Two successive stages of a toy's gearbox should use one and the same gear, two in each of two gearboxes: 200,000 a year. Each stage reduces 4.3 to 1.

The gear turns freely on a fixed 2 mm steel pin. It is driven by a 10-tooth pinion, module 0.5, 20 degrees, profile shift +0.4, on a centre distance of 13.25 mm. It drives a 43-tooth wheel of the same module, shift -0.4, also at 13.25.

Measured from the gear's back, the driven wheel starts at 1.7 and is 1.4 thick in one stage and 2.8 in the other. Fixed faces stand 0.1 behind the back and 4.75 ahead of it.

Speed reaches 2,900 rpm. If a child forces the vehicle's wheel round, the driven wheel pushes back with 19 N. Greased once, never serviced.

Acetal suits greased teeth on a steel pin, and moulding forms both sets of teeth and the bore in one core, so they stay concentric.

The ratio and the 10-tooth driver call for a 43-tooth wheel, shifted -0.4, about 22 mm across. It is 1.4 thick, which leaves 0.3 to the next wheel. On the same axis stands a 10-tooth pinion, shifted +0.4 to thicken its roots.

The whole gear is 4.6 long. That spans the wider driven wheel, which ends at 4.5, so one moulding serves both stages and keeps 0.25 of end play.

The worst load is 19 N on 2.8 mm of tooth. With a form factor near 0.35, 19 / (2.8 x 0.5 x 0.35) gives 39 MPa, against about 65 for acetal. The tooth roots are round. The bore is 2.15, a running fit on the pin, and leaves 1 mm of wall under the pinion's teeth.

The part in CadQuery (millimetres):

```python
"""Compound gear."""

import math
import cadquery as cq

PINION_Z, SHIFT, BACKLASH = 10, 0.4, 0.1
FINE, COARSE = (0.5, 43, -SHIFT), (0.8, 25, 0)  # a wheel's module, teeth and shift
STAGES = (COARSE, FINE, FINE, FINE)
GEAR_FACES = (5, 2.8, 1.4, 1.4)
GEAR_GAP = 0.3
GEAR_LENGTH = GEAR_FACES[2] + GEAR_GAP + GEAR_FACES[1] + 0.1
PIN_D = 2


def slope(degrees):
    return math.tan(math.radians(degrees))


def gear_sketch(module, teeth, shift, addendum=1):
    """Involute teeth at 20 degrees, with round roots; one points along +x."""
    pitch = module * teeth / 2
    base, root, tip = pitch * math.cos(math.radians(20)), pitch - module * (1.25 - shift), pitch + module * (addendum + shift)
    involute = lambda radius: math.tan(a := math.acos(min(base / radius, 1))) - a
    half = lambda radius: (module * (math.pi / 2 + 2 * shift * slope(20)) - BACKLASH / 2) / (2 * pitch) + involute(pitch) - involute(radius)
    spot = lambda radius, turn: (radius * math.cos(turn), radius * math.sin(turn))
    step, flank = 2 * math.pi / teeth, (base, base + 0.4 * (tip - base), tip)
    sketch = cq.Workplane("XY").moveTo(*spot(base, -half(base)))
    for k in range(teeth):
        rising, falling = ([spot(r, k * step + side * half(r)) for r in flank] for side in (-1, 1))
        sketch = (
            sketch.threePointArc(rising[1], rising[2])
            .lineTo(*falling[2])
            .threePointArc(falling[1], falling[0])
            .threePointArc(spot(root, (k + 0.5) * step), spot(base, (k + 1) * step - half(base)))
        )
    return sketch.close()


stage = 2
length = GEAR_LENGTH
lead = 0.3

wheel = gear_sketch(*STAGES[stage]).extrude(GEAR_FACES[stage])
pinion = gear_sketch(STAGES[stage - 1][0], PINION_Z, SHIFT, 0.9).extrude(length)

# A round hole along +z, chamfered at its mouth.
result = (
    wheel.union(pinion)
    .faces(">Z")
    .workplane(origin=(0, 0, 0))
    .hole(PIN_D + 0.15)
    .faces("<Z")
    .edges(cq.selectors.NearestToPointSelector((0, 0, 0)))
    .chamfer(lead)
)
```
